When the syringe in a pump is empty, a 5 mm steel rod travelling with the pusher meets this button and pushes it in, which opens a switch. The button slides in a 4.1 mm bore in a plastic block; distances are from the block's face. At rest a return spring, 3.8 mm outside, ends 23 mm inside and presses outward with 4 N. A 2 mm cross pin, 19.9 mm inside at rest, holds the button in the bore and works the switch. The button must come to a firm stop on the block after 1.3 mm, and may then take about 100 N, at which the drive lets go, if the switch fails. Splashes and ethanol occur. The pump holds one; 300 pumps are made a year.

The firm stop needs a shoulder outside the bore, so this is a headed pin. Its shank is 4 mm across, 0.1 less than the bore, and 24.3 long, which puts the underside of the head 1.3 mm off the block at rest. The head is 5 mm across, the same as the rod, and 1 mm thick. Its rim bears on about 6.4 mm² of plastic, so 100 N gives 16 MPa, which a firm engineering plastic stands.

I turn it from stainless 303, in three steps along the slender shank, so that each cut is next to the full bar. The cross hole is reamed to 1.98 mm for a press fit, 3.1 mm from the inner end. It leaves 1 mm of steel on each side. The end faces are chamfered 0.3 mm.

The part in CadQuery (millimetres):

```python
"""Stop button. Its cross pin holds the switch closed until the rod pushes the button in.

z runs outward from the button's inner end, which at rest lies 23 mm inside the block's face.
Names in _X are places along the pump; the block's face is at HOLDER_X[1].
"""

import cadquery as cq

DRIVE_X = 75
BLOCK_T = 10
BUTTON_D, BUTTON_H, BUTTON_TRAVEL = 5, 1, 1.3
SHANK_D = 4
SHANK_L = 24.3
BUTTON_PIN_D = 2
BUTTON_PIN_HOLE = 1.98
PIN_PROUD = 1.1
BUTTON_PIN_X = DRIVE_X + BLOCK_T + PIN_PROUD - BUTTON_PIN_D / 2
HOLDER_X = (40, 105)
BEVEL = 0.3

BUTTON_X = HOLDER_X[1] + BUTTON_TRAVEL - SHANK_L

pin_hole = (
    cq.Workplane("YZ", origin=(0, 0, BUTTON_PIN_X - BUTTON_X))
    .circle(BUTTON_PIN_HOLE / 2)
    .extrude(SHANK_D, both=True)
)

button = (
    cq.Workplane("XY")
    .circle(SHANK_D / 2)
    .extrude(SHANK_L)
    .faces("<Z")
    .chamfer(BEVEL)
    .faces(">Z")
    .workplane()
    .circle(BUTTON_D / 2)
    .extrude(BUTTON_H)
    .faces(">Z")
    .chamfer(BEVEL)
    .cut(pin_hole)
)

result = button
```
